Two of these upright walls form the cradle that carries the sprung axle of an AGV wheel module. Points are (y, h) in mm: y backwards from the steering axis, h from the base plate's face toward the wheels.

- Arm pivot: 25 mm shaft at (195, 239). It brings 3.5 kN toward the base plate, and 6 kN fore and aft at peak steering torque.
- Strut rod: 16 mm at (−136, 27), 4.4 kN at rated load, 5.3 kN at full bump. It must not turn or slide.
- Cross plates: tabs 8 × 20 mm and 10 mm long, centred at y ±73 and ±97.5, h 31.
- Tie tube: 48.3 mm outside, butting at (150, 150), centred by a 40 mm mandrel through the wall.
- Stop pads: tops at h 5, 79 mm from the roll axis. The wall should land on them at about 3.6° of roll.

Indoors, painted; 400 a year.

All the joints lie in one plane, so a flat plate can carry them. I cut it by laser from 12 mm S355, which welds well.

The lower edge runs at h 10. That leaves 5 mm over the pads, and 5 / 79 gives the 3.6° of roll. A rail up to h 52 links the cross plates. At the front slot the strut's rated load gives 4,400 × 38.5 mm / 3,118 mm³, about 54 MPa.

The pivot stands 187 mm above the rail, so the post widens toward its foot into a gusset, with 40 mm blends at the corners. That takes the fore-and-aft steering force in the plane of the plate.

Slots 8.5 × 20.5 mm locate the tabs for welding. The tabs end 2 mm short of the outer face, which leaves room for a plug weld. A tapped M6 hole in the ear takes a set screw that locks the strut rod. The shaft and rod holes are reamed after welding, in line with the opposite wall.

CAD program (build123d, mm):

```python
"""Cradle side."""

import math
from build123d import *

EDGE = 0.5  # lead-in on bores and shaft ends
RIM_BREAK = 0.5  # chamfer on the cut edges of the large plates, on both faces
THICK = 12  # of the wall
PIN_D = 25  # pivot shaft
CRADLE_LOW, CRADLE_TOP = 10, 52  # the rail
POST_FOOT, CRADLE_BACK, POST_BLEND = 20, 160, 40
CROSS_T = 8
CROSS_IN, CROSS_OUT = 69, 93.5  # inner faces of a pair of cross plates
TAB_W = 20
TAB_PLAY = 0.5
TIE = (150, 150)  # a tube is welded between the posts
TIE_HOLE = 40  # in both sides, for the mandrel that centres the tube while it is welded
LOWER_EYE = (-136, 27)
PIVOT = (195, 239)
EAR_R, PIVOT_R = 17, 30
ROD_D = 16
LOCK_ANGLE = 240  # the rod's set screw points up from under the ear
DOWN = (Align.CENTER, Align.CENTER, Align.MAX)


def polar(radius, degrees):
    return radius * math.cos(math.radians(degrees)), radius * math.sin(math.radians(degrees))


def tangent(point, centre, radius, side, point_radius=0):
    """Where the line from a point, or from a circle about it, touches a circle on its left (1) or right (-1)."""
    span = Vector(centre) - Vector(point)
    normal = span.normalized().rotate(Axis.Z, side * (90 + math.degrees(math.asin((radius - point_radius) / span.length))))
    return tuple(Vector(centre) + normal * radius)[:2]


def nearest(sketch, *points):
    return [sketch.vertices().sort_by_distance((*point, 0))[0] for point in points]


def holes(d, depth, points=((0, 0),), top=0, plane=Plane.XY, edge=0):
    """Cuts holes down from a plane into the part that is being built; edge is the chamfer at their mouths."""
    with Locations(plane.offset(top).location), Locations(*points):
        Cylinder(d / 2, depth, align=DOWN, mode=Mode.SUBTRACT)
        if edge:
            Cone(d / 2, d / 2 + edge, edge, align=DOWN, mode=Mode.SUBTRACT)


def lock_plane(centre, thickness):
    """The mouth of the set screw that locks a cross rod in an ear."""
    way = Vector(*polar(1, LOCK_ANGLE), 0)
    return Plane(Vector(*centre, thickness / 2) + way * EAR_R, x_dir=(0, 0, 1), z_dir=way)


TAB_H = (CRADLE_LOW + CRADLE_TOP) / 2


def cradle_side_outline():
    """Drawn in (y, height): an ear for the struts, a rail, and a gusseted post for the arms' pivot."""
    foot, heel, knee = (POST_FOOT, CRADLE_TOP), (CRADLE_BACK, CRADLE_LOW), (-CROSS_OUT - CROSS_T, CRADLE_TOP)
    back, front, ear = tangent(heel, PIVOT, PIVOT_R, -1), tangent(foot, PIVOT, PIVOT_R, 1), tangent(knee, LOWER_EYE, EAR_R, -1)
    chin = (LOWER_EYE[0], CRADLE_LOW)
    with BuildSketch() as outline:
        with BuildLine():
            Polyline(chin, heel, back)
            ThreePointArc(back, (PIVOT[0], PIVOT[1] + PIVOT_R), front)
            Polyline(front, foot, knee, ear)
            ThreePointArc(ear, (LOWER_EYE[0] - EAR_R, LOWER_EYE[1]), chin)
        make_face()
        fillet(nearest(outline, foot, heel), POST_BLEND)
        with Locations(*[(end * (y + CROSS_T / 2), TAB_H) for end in (1, -1) for y in (CROSS_IN, CROSS_OUT)]):
            Rectangle(CROSS_T + TAB_PLAY, TAB_W + TAB_PLAY, mode=Mode.SUBTRACT)
        with Locations(TIE):
            Circle(TIE_HOLE / 2, mode=Mode.SUBTRACT)
    return outline.sketch


with BuildPart() as side:
    extrude(cradle_side_outline(), THICK, dir=(0, 0, 1))
    chamfer(side.faces().filter_by(Plane.XY).edges(), RIM_BREAK)
    holes(PIN_D, THICK, [PIVOT], THICK, edge=EDGE)
    holes(ROD_D, THICK, [LOWER_EYE], THICK, edge=EDGE)
    holes(6, EAR_R, plane=lock_plane(LOWER_EYE, THICK))

result = side.part
```
